- Job: joins the sliding blocks of a rail to the cradle floor above them, in a doll-moving mechanism.
- Datum: middle of the cradle floor, on the blocks' top face; y back.
- Below: six blocks, each 29 mm long, 73 mm over both sides, with M6 threads at x ±30, y −28, 28 and 121.
- Above: a floor 85 mm deep, its underside 11 mm over the blocks, with M5 screws from above at (±26.5, ±20) and 4 mm dowels at (0, ±28).
- The floor must lie flat, with nothing standing up under it.
- Load: the rear blocks push up or down with 700 N together, when the feed works at its limit.
- Dry room; 10 a year.

The blocks and the floor set an 11 mm gap, so this is a flat plate of that thickness, milled from 6061-T6. It is as wide as the blocks, 73 mm, and 170 mm long.

It starts flush with the floor's front edge and runs on behind it to the rear blocks. That tail is the loaded part. Pushed up, it bends over the floor's edge, 78.5 mm from the rear screws: 700 N x 78.5 mm = 55 N m, over 73 x 11² / 6 = 1,470 mm³, gives 37 MPa. Pushed down, it parts from that edge and hangs on the floor's screws. The weakest section is then at y 28, 93 mm from the rear screws, where two counterbores and a dowel hole leave 48 mm of the width: 700 N x 93 mm = 65 N m, over 48 x 11² / 6 = 968 mm³, gives 67 MPa. That is a quarter of the 275 MPa at which 6061-T6 yields.

The plate ends 8 mm short of the rear blocks' back faces, just past their screws.

The M6 heads sink 6.5 mm and lie below the top face, which lets the floor sit flat. Under them 4.5 mm remains, enough to clamp. The floor's M5 threads go right through, for the longest grip. Two dowels press into the top and fix the floor's position.

The part in build123d (millimetres):

```python
"""Carriage plate."""

import math
from build123d import *

PLATE = 15  # stock of the frame and the cradle
LEAD_IN = 0.4  # at the mouth of every seat
SINK = 5.5  # counterbore of an M5 head
CORE = {2: 1.6, 2.5: 2.05, 3: 2.5, 4: 3.3, 5: 4.2}  # tap drills
CLEAR = {2: 2.4, 3: 3.4, 4: 4.5, 5: 5.5, 6: 6.6}
CBORE = {2: 4.5, 3: 6, 4: 8, 5: 10, 6: 10.5}
RUN_OUT = {2: 1, 2.5: 1, 3: 1, 4: 1.5, 5: 1.5}  # thread beyond a screw's tip
CHIP_ROOM = {2: 1, 2.5: 1.5, 3: 1.5, 4: 2, 5: 2}  # drilled beyond the thread
DRILL_POINT = 140
DOWEL_D = 4
DOWEL_HOLE = 7.5
TIGHT = 0.02  # seats of bearings and pressed dowels lie so much under size
PILLOW_OUT = 36.5
PILLOW_L = 29
PILLOW_TOP = 18
PILLOW_SCREW_X, PILLOW_SINK = 30, 6.5  # M6
CARRIAGE_L, PILLOW_OVERHANG = 170, 8  # its tail carries the rear pair of blocks, which stand out beyond it
CRADLE_W, CARRIAGE_T = 85, 11
FLOOR_HOLES = (53, 40)


def tan(degrees):
    return math.tan(math.radians(degrees))


def facing(point, way):
    """A place whose z axis points along way."""
    return Plane(origin=point, z_dir=way).location


def grid(x_pitch, y_pitch):
    return [(i * x_pitch / 2, j * y_pitch / 2) for i in (-1, 1) for j in (-1, 1)]


Z = Vector(0, 0, 1)
HERE = Location()
TURNED_OVER = Rot(180, 0, 0)
CARRIAGE_Z = PLATE + PILLOW_TOP
FLOOR_Z = CARRIAGE_Z + CARRIAGE_T
PILLOW_Y, CARRIAGE_TAIL = (CRADLE_W - PILLOW_L) / 2, CARRIAGE_L - CRADLE_W / 2
PILLOW_TAIL = CARRIAGE_TAIL + PILLOW_OVERHANG
PILLOW_ROWS = {-PILLOW_Y: "Liner", PILLOW_Y: "Floating liner", PILLOW_TAIL - PILLOW_L / 2: "Liner"}
CARRIAGE_AT = Pos(0, 0, CARRIAGE_Z)
DOWN = (Align.CENTER, Align.CENTER, Align.MAX)


def bore(places, d, depth, lead_in=0):
    """Flat-bottomed holes down the z axis of each place."""
    with Locations(*places):
        Cylinder(d / 2, depth, align=DOWN, mode=Mode.SUBTRACT)
        if lead_in:
            Cone(d / 2, d / 2 + lead_in, lead_in, align=DOWN, mode=Mode.SUBTRACT)


def drill(places, d, depth, lead_in=0):
    """Blind holes that end in the drill's point."""
    bore(places, d, depth, lead_in)
    with Locations(*[place * Pos(0, 0, -depth) for place in places]):
        Cone(0, d / 2, d / 2 / tan(DRILL_POINT / 2), align=DOWN, mode=Mode.SUBTRACT)


def tap(places, d, depth):
    bore(places, d, depth)
    drill(places, CORE[d], depth + CHIP_ROOM[d])


class Screws:
    """Like screws: their heads bear at points, face toward way, and clamp grip of the near piece."""

    def __init__(self, d, length, grip, points, way, standard="ISO4762"):
        self.d, self.length, self.grip, self.standard = d, length, grip, standard
        self.seats = [facing(point, way) for point in points]

    def seen_from(self, place, frames=(HERE,)):
        return [place.inverse() * frame * seat for frame in frames for seat in self.seats]

    def clear(self, place=HERE, sink=0, frames=(HERE,), lead_in=0):
        """Their holes in the near piece, which lies at place."""
        seats = self.seen_from(place, frames)
        bore(seats, CLEAR[self.d], self.grip)
        if sink:
            bore([seat * Pos(0, 0, sink) for seat in seats], CBORE[self.d], sink, lead_in)
        if self.standard == "ISO10642":
            with Locations(*seats):
                Cone(self.d / 2, 1.12 * self.d, 0.62 * self.d, align=DOWN, mode=Mode.SUBTRACT)

    def tap(self, place=HERE, through=0, frames=(HERE,)):
        """Their threads in the far piece."""
        mouths = [seat * Pos(0, 0, -self.grip) for seat in self.seen_from(place, frames)]
        if through:
            bore(mouths, self.d, through)
        else:
            tap(mouths, self.d, self.length - self.grip + RUN_OUT[self.d])


class Dowels:
    """Dowels at points of a joint's face: pressed into one piece, they point toward way and slip into the other."""

    def __init__(self, points, way):
        self.seats = [facing(point, way) for point in points]

    def press(self, place=HERE, frames=(HERE,)):
        drill([place.inverse() * frame * seat for frame in frames for seat in self.seats], DOWEL_D - TIGHT, DOWEL_HOLE, LEAD_IN)

    def slip(self, place=HERE, frames=(HERE,)):
        drill([place.inverse() * frame * seat * TURNED_OVER for frame in frames for seat in self.seats], DOWEL_D + TIGHT, DOWEL_HOLE, LEAD_IN)


GRIP = PLATE - SINK
PILLOW_SCREWS = Screws(6, 16, CARRIAGE_T - PILLOW_SINK, [(x, y, FLOOR_Z - PILLOW_SINK) for x in (-PILLOW_SCREW_X, PILLOW_SCREW_X) for y in PILLOW_ROWS], Z)
FLOOR_SCREWS = Screws(5, 20, GRIP, [(x, y, FLOOR_Z + GRIP) for x, y in grid(*FLOOR_HOLES)], Z)
FLOOR_DOWELS = Dowels([(0, y, FLOOR_Z) for y in (-PILLOW_Y, PILLOW_Y)], Z)

with BuildPart() as plate:
    with Locations((0, CARRIAGE_TAIL, 0)):
        Box(2 * PILLOW_OUT, CARRIAGE_L, CARRIAGE_T, align=(Align.CENTER, Align.MAX, Align.MIN))
    PILLOW_SCREWS.clear(CARRIAGE_AT, PILLOW_SINK)
    FLOOR_SCREWS.tap(CARRIAGE_AT, through=CARRIAGE_T)
    FLOOR_DOWELS.press(CARRIAGE_AT)

result = plate.part
```
